Design the large gear of the first axis of a robot arm. It sits on the hollow input of a reducer and is driven by a hardened 22-tooth pinion, module 2, 20° pressure angle and 16 mm wide, whose axis is 110 mm away. From the input's end face, a spigot of 69.96 mm stands 6 mm high, with six M6 threads round it on an 84 mm circle. The pinion's teeth cover the space from 1 mm below that face to 15 mm above it. Cables pass through the middle in a 60 mm sleeve. The gear carries 42 N m at peak, turns at up to 860 rpm in grease, and has 97 mm of radius to turn in. The maker builds 500 arms a year.

With module 2 and 110 mm between centres, the gear has 88 teeth and the ratio is 4 to 1. The peak tooth force is 42 / 0.088 = 477 N. On a 14 mm face that bends the teeth by about 477 / (14 × 2 × 0.43) = 40 MPa, which is little. Whether they need hardening depends on the pressure between the flanks. With the pinion's pitch circle of 44 mm it is about 190 × 2.5 × √(477 / (14 × 44) × 5 / 4) = 470 MPa, or 590 if the force is taken 1.6 times for shocks and uneven contact. 42CrMo4 at 300 HB bears about 700, so they need no hardening.

I hob them from 42CrMo4 that is already quenched and tempered. No heat follows, so the teeth stay as they are cut. The 14 mm face leaves the pinion 1 mm over at each side, which allows for axial error.

The 70 mm bore centres the gear on the spigot. The web is 8 mm thick, more than the spigot's 6, and lies 6 mm below the rim's top, so that M6 heads end flush with it. A cone from 140 to 156 mm joins web and rim. The teeth are thinned by 0.08 mm for backlash.

The model, in FreeCAD:

```python
"""Centre gear."""

import math

import FreeCAD as App
import Part
from FreeCAD import Vector

CLEAR = {3: 3.4, 4: 4.5, 5: 5.5, 6: 6.6, 8: 9, 10: 11, 12: 13.5}
AXIS = Vector(0, 0, 1)


def polar(r, angle, u=0, v=0):
    return u + r * math.cos(math.radians(angle)), v + r * math.sin(math.radians(angle))


def bolt_circle(d, count, start=0):
    return [polar(d / 2, start + 360 * k / count) for k in range(count)]


J1_INPUT_SPIGOT = 70
PRESSURE = math.radians(20)


def half_tooth(module, teeth, r, backlash):
    """Half the angle that an involute tooth fills at radius r, in degrees."""
    pitch_r = module * teeth / 2
    roll = math.acos(min(1, pitch_r * math.cos(PRESSURE) / r))
    return math.degrees((math.pi * module / 2 - backlash) / (2 * pitch_r) + math.tan(PRESSURE) - PRESSURE - math.tan(roll) + roll)


def tooth_gap(module, teeth, backlash, z):
    """The face of one gap, centred on +x."""
    pitch_r = module * teeth / 2
    root, foot = pitch_r - 1.25 * module, max(pitch_r * math.cos(PRESSURE), pitch_r - module)
    flank = [polar(r, 180 / teeth - half_tooth(module, teeth, r, backlash)) for r in (foot, pitch_r, pitch_r + 1.15 * module)]
    knee, floor = (root + 0.2 * module, flank[0][1] - 0.03 * module), (root, flank[0][1] - 0.25 * module)
    a, b, c, d, e = [Vector(x, y, z) for x, y in (floor, knee, *flank)]
    a2, b2, c2, d2, e2 = [Vector(x, -y, z) for x, y in (floor, knee, *flank)]
    edges = [
        Part.makeLine(a, b),
        Part.makeLine(b, c),
        Part.Arc(c, d, e).toShape(),
        Part.makeLine(e, e2),
        Part.Arc(e2, d2, c2).toShape(),
        Part.makeLine(c2, b2),
        Part.makeLine(b2, a2),
        Part.makeLine(a2, a),
    ]
    return Part.Face(Part.Wire(edges))


def cut_spur_teeth(body, module, teeth, z0, z1, backlash):
    """Leaves a tooth on +x."""
    gap = tooth_gap(module, teeth, backlash, z0).extrude(Vector(0, 0, z1 - z0))
    return body.cut([gap.rotated(Vector(), AXIS, (k + 0.5) * 360 / teeth) for k in range(teeth)])


CENTRE_GEAR = (2, 88, 0, 14, 0.08)  # module, teeth, z0, z1, backlash
CENTRE_GEAR_WEB = 8

module, teeth, z0, z1, backlash = CENTRE_GEAR
tip_r = module * (teeth + 2) / 2
bore_r = J1_INPUT_SPIGOT / 2
edge = 0.5

# (radius, z) round the section; square outer corners are chamfered
section = [
    (bore_r, edge),
    (bore_r + edge, 0),
    (tip_r - edge, 0),
    (tip_r, edge),
    (tip_r, z1 - edge),
    (tip_r - edge, z1),
    (156 / 2, z1),
    (140 / 2, CENTRE_GEAR_WEB),
    (bore_r + edge, CENTRE_GEAR_WEB),
    (bore_r, CENTRE_GEAR_WEB - edge),
]
profile = Part.Face(Part.makePolygon([Vector(r, 0, z) for r, z in section + section[:1]]))
# the seam of the turned body lies in a tooth gap
gear = profile.rotated(Vector(), AXIS, 180 / teeth).revolve(Vector(), AXIS, 360)

gear = gear.cut([Part.makeCylinder(CLEAR[6] / 2, CENTRE_GEAR_WEB, Vector(x, y, 0)) for x, y in bolt_circle(84, 6)])
gear = cut_spur_teeth(gear, *CENTRE_GEAR)

result = gear
Part.show(result)
```
